- A mower deck hangs from four cranks. This part joins one of its two front corners to a crank.
- Pin: 12 mm shoulder, 16 mm long between the crank's face and the pin's head. Its axis lies crosswise, 37.6 mm above the deck's flat top.
- The deck's front edge is curved, and comes as close as 6 mm ahead of the pin at this spot; behind the pin the top is clear.
- The rear corners locate the deck fore and aft. Deck and frame are both welded, so the front pins may be up to 2 mm out of place either way.
- The crank turns through 41°.
- Worst load: 4,100 N up or down, when the deck snags at one corner.
- 600 a year, in wet grass.

If all four corners fixed the deck fore and aft, welding errors would jam the cranks. So this lug has a slot, 16 × 12.4 mm, lying fore and aft. The 12 mm pin can shift 2 mm either way but has only 0.4 mm of play up and down.

It is laser-cut from 10 mm S235, slot included, and welded to the deck. The plate leaves 6 mm of the pin's shoulder free. The deck ends just ahead of the pin, so the foot runs 56 mm rearward from below it.

In a snag the round pin bears on the slot's flat side along a line. If the steel stayed elastic, the pressure would reach 0.418 × √(4,100 × 210,000 / (10 × 6)) = 1,580 MPa, so the S235 yields there. At about three times its yield point, 700 MPa, it carries the pin on a strip 4,100 / (10 × 700) = 0.6 mm wide, which is a dent less than 0.01 mm deep. The 10.8 mm of steel above the slot bends at about 42 MPa. That is low for S235, and the dent is lost in the 0.4 mm of play, so the slot needs no bush.

The model, in CadQuery:

```python
"""Slotted lug. At the front; its slot takes up what welding leaves between deck and frame.

The origin is the middle of the slot, halfway through the plate; x points to the rear and y up.
"""

import math
import cadquery as cq

PLATE = 10
FRAME_Z = 330
LOW_ARM = 220
LOW_ANGLE = 22
LOW_PIN = (-LOW_ARM * math.cos(math.radians(LOW_ANGLE)), -LOW_ARM * math.sin(math.radians(LOW_ANGLE)))
DECK_Z = 210
LUG_R, LUG_FOOT, LUG_SLOT = 17, 56, (16, 12.4)


def outline(*corners):
    """A polygon; a third number rounds that corner."""
    plate = cq.Workplane("XY").polyline([c[:2] for c in corners]).close().extrude(PLATE / 2, both=True)
    for c in corners:
        if len(c) > 2:
            plate = plate.edges("|Z").edges(cq.selectors.NearestToPointSelector((c[0], c[1], 0))).fillet(c[2])
    return plate


def lug_blank():
    foot = DECK_Z - FRAME_Z - LOW_PIN[1]
    return outline(
        (0, foot),
        (LUG_FOOT, foot),
        (LUG_FOOT, foot + 8),
        (LUG_R / 2, LUG_R, LUG_R),
        (-LUG_R, LUG_R, LUG_R - 3),
        (-LUG_R, -LUG_R / 2, LUG_R),
    )


slot = cq.Workplane("XY").slot2D(*LUG_SLOT).extrude(PLATE, both=True)
lug = lug_blank().cut(slot)

result = lug
```
